We need the panel that closes the robot's nose and carries its charging contacts. It is outdoors, 60 a year.

Datum: outer face of the 5 mm metal end wall; y to the right seen from outside, heights from the ground.
- Two copper strips, 120 × 17 × 8 mm, their corners rounded to 5 mm, centred at y ±71, height 184. Backs 9 mm ahead of the wall, M4 threads from behind at ±40 from each centre. They carry 55 V and must stay insulated from the wall, which has 14 mm holes there.
- A bumper rail, 280 × 40 mm, centred at height 129, its back 10 mm ahead of the wall. Three M5 screws from inside the wall pull it on at y −110, 0 and 110. It can push back with 600 N.
- The bumper's lead passes at y 55, height 129, through an 8 mm hole.

Corner pieces begin at y ±145.5; the shell's hem is at height 205.

The panel must insulate two live strips and pass the bumper's push into the wall. Printed PA12 does both in one piece, and needs no mould for the sleeves behind it.

The body is 290 × 102 × 10 mm, hollow behind a 3 mm face. Three 14 mm bosses run the full depth at the rail screws, so clamping does not bend the face. At 600 N they see about 200 / 130 = 1.5 MPa each.

Raised frames stand 5 mm proud round the strips. Each pocket is 6 mm deep with 0.3 mm of play a side, so the strip's face stands 2 mm out for the dock. Round each strip screw a 12 mm sleeve passes through the wall and ends 2 mm beyond it. The screw head bears on the sleeve, and 3.75 mm of nylon separates the screw from the metal.

The model, in OpenSCAD:

```openscad
/*
Front fascia. The black panel between the corner pieces, hollow behind; at the
nose it carries the charging strips. x points out of the robot, with the end
wall's outer face at x = 345; z is the height from the ground.
*/

$fn = 96;
eps = 0.01;

TUB_X = 345;
WALL_T = 5;
FASCIA_Y = 145;
FASCIA_T = 10;
FASCIA_Z = [100, 202];
BUMPER_Z = 129;
RAIL_SCREWS = [-110, 0, 110];
STRIP_Y = 71;
STRIP_Z = 184;
STRIP_L = 120;
STRIP_H = 17;
STRIP_SCREWS = [-40, 40];
STRIP_SLEEVE = WALL_T + 2;  // insulates a strip's screws from the end wall
SKIN = 3;
SIDES = [-1, 1];
CLEAR_4 = 4.5;  // ISO 273 medium
CLEAR_5 = 5.5;

RAIL_HOLES = [for (y = RAIL_SCREWS) [y, BUMPER_Z]];
STRIP_HOLES = [for (side = SIDES, u = STRIP_SCREWS) [side * STRIP_Y + u, STRIP_Z]];
LEAD_HOLE = [55, BUMPER_Z];  // lead of the bumper switch
LEAD_D = 8;
charging = true;

module oblong(x0, x1, y0, y1, r = 0) {
    offset(r = r) offset(delta = -r)
        translate([x0, y0]) square([x1 - x0, y1 - y0]);
}

module prism(start, end) {
    translate([0, 0, start]) linear_extrude(end - start) children();
}

// Cylinders of diameter d at the spots, between two heights
module pins(spots, d, start, end) {
    for (p = spots)
        translate([p[0], p[1], start]) cylinder(d = d, h = end - start);
}

module both_sides() {
    for (m = [0, 1]) mirror([m, 0, 0]) children();
}

module shell() {
    difference() {
        prism(-FASCIA_T, 0)
            oblong(-FASCIA_Y, FASCIA_Y, FASCIA_Z[0], FASCIA_Z[1]);
        prism(-FASCIA_T - eps, -SKIN)
            oblong(-FASCIA_Y + SKIN, FASCIA_Y - SKIN, FASCIA_Z[0] + SKIN, FASCIA_Z[1] - SKIN, 3);
    }
}

// Drawn with y to the right, z up and the outer face at height 0
module fascia() {
    difference() {
        union() {
            shell();
            pins(RAIL_HOLES, 14, -FASCIA_T, 0);
            if (charging) {
                both_sides() prism(-1, 5) oblong(5, 137, 160, 198, 3);
                pins(STRIP_HOLES, 12, -FASCIA_T - STRIP_SLEEVE, -1.5);
            }
        }
        pins(RAIL_HOLES, CLEAR_5, -FASCIA_T - eps, eps);
        pins([LEAD_HOLE], LEAD_D, -FASCIA_T - eps, eps);
        if (charging) {
            // seats of the charging strips
            both_sides() prism(-1, 5 + eps)
                oblong(STRIP_Y - STRIP_L / 2 - 0.3, STRIP_Y + STRIP_L / 2 + 0.3,
                       STRIP_Z - STRIP_H / 2 - 0.3, STRIP_Z + STRIP_H / 2 + 0.3, 5);
            pins(STRIP_HOLES, CLEAR_4, -FASCIA_T - STRIP_SLEEVE - eps, 0);
        }
    }
}

translate([TUB_X + FASCIA_T, 0, 0]) rotate([90, 0, 90]) fascia();
```
